Two sliding pieces guide the inner end of the ram in a solar tracker's tilt strut, one on each broad side. You design that piece; we need 4,000 a year.

The ram's broad face is flat for 18 mm either side of the middle and then rounds off at a radius of 7 mm. The tube's inner wall lies 6 mm from the flat. To the sides, the tube's screw ports leave a channel 41.8 mm wide, centred on the ram. Behind the ram's wall lies the lead screw's nut. It has two M4 threads, open through holes in the wall, 15.5 mm either side of the middle and 14 mm from the ram's end. Nothing may stand out past the ram's end, since it comes down on a flat stop.

The stroke is 181 mm at about 2 mm/s, several times a day. Pins at the strut's ends take the nut's torque, so the piece sees only light side loads. The tube is anodised aluminium, and some grease from the lead screw may reach it.

The piece rubs on anodised aluminium with little grease, so I use acetal. At 4,000 a year it is moulded, with the countersinks formed in the tool.

It is a 3 mm plate with three runners that rise to 5.8 mm. That leaves 0.2 mm to the tube's wall. A solid block of 5.8 mm would sink in the mould, and its sliding face would come out hollow. The runners are 2.2 mm wide and lie along the stroke, at the middle and 9 mm to each side, where they just clear the screw heads.

The plate is 41.4 mm wide, so its edges run between the screw ports with 0.2 mm a side and guide the ram in that direction too. They stand 2.7 mm past the ram's flat on each side, which does no harm under light side loads. It is 28 mm long, with the screws in the middle, and so ends flush with the ram.

Two countersunk M4 screws hold it. Their heads lie flush in the plate, well below the sliding faces.

The part in FreeCAD (millimetres):

```python
"""Shoe. Guides the ram's inner end between the tube's screw ports, on three runners.

The origin is on the ram's face, midway between the screws and 14 mm from the ram's end; y runs along the stroke, z toward the tube's wall.
"""

import math

import FreeCAD as App
import Part
from FreeCAD import Vector

NUT_LENGTH, NUT_SCREWS_X, SHOE_PLATE, SHOE_THICK, SHOE_RUNNERS = 28, (-15.5, 15.5), 3, 5.8, (-9, 0, 9)
CLEAR = {2: 2.4, 3: 3.4, 4: 4.5, 5: 5.5, 6: 6.6, 8: 9}  # ISO 273 medium
SINK = 2.24  # a countersink for ISO 10642, in thread diameters


def pad(width, height, r, x, z):
    """A rounded rectangle centred on (x, 0), at height z."""
    a, b = width / 2, height / 2
    up = Vector(0, 0, 1)
    return Part.Wire([
        Part.makeLine(Vector(x - a + r, -b, z), Vector(x + a - r, -b, z)),
        Part.makeCircle(r, Vector(x + a - r, -b + r, z), up, 270, 360),
        Part.makeLine(Vector(x + a, -b + r, z), Vector(x + a, b - r, z)),
        Part.makeCircle(r, Vector(x + a - r, b - r, z), up, 0, 90),
        Part.makeLine(Vector(x + a - r, b, z), Vector(x - a + r, b, z)),
        Part.makeCircle(r, Vector(x - a + r, b - r, z), up, 90, 180),
        Part.makeLine(Vector(x - a, b - r, z), Vector(x - a, -b + r, z)),
        Part.makeCircle(r, Vector(x - a + r, -b + r, z), up, 180, 270),
    ])


def pull(width, height, r, start, end, taper, x=0):
    """A rounded pad from start to end; the taper is its draft toward the end."""
    inset = (end - start) * math.tan(math.radians(taper))
    foot = pad(width, height, r, x, start)
    top = pad(width - 2 * inset, height - 2 * inset, r - inset, x, end)
    return Part.makeLoft([foot, top], True, True)


def countersunk(size, x, start, end):
    """A clearance hole down from start to end for a flush head at start, to ISO 10642."""
    head, r = SINK * size / 2, CLEAR[size] / 2
    sink = Part.makeCone(r, head, head - r, Vector(x, 0, start - (head - r)))
    return sink.fuse(Part.makeCylinder(r, start - end, Vector(x, 0, end)))


plate = pull(41.4, NUT_LENGTH, 2, 0, SHOE_PLATE, 0.75)
runners = [pull(2.2, NUT_LENGTH - 2.5, 1, SHOE_PLATE, SHOE_THICK, 1.5, x) for x in SHOE_RUNNERS]
shoe = plate.multiFuse(runners).removeSplitter()

# The inside corners, round the feet of the runners
feet = [
    e for e in shoe.Edges
    if abs(e.CenterOfMass.z - SHOE_PLATE) < 1e-4
    and abs(e.CenterOfMass.x) < 15
    and abs(e.CenterOfMass.y) < 13
]
shoe = shoe.makeFillet(0.8, feet)

for x in NUT_SCREWS_X:
    shoe = shoe.cut(countersunk(4, x, SHOE_PLATE, 0))

result = shoe
Part.show(result)
```
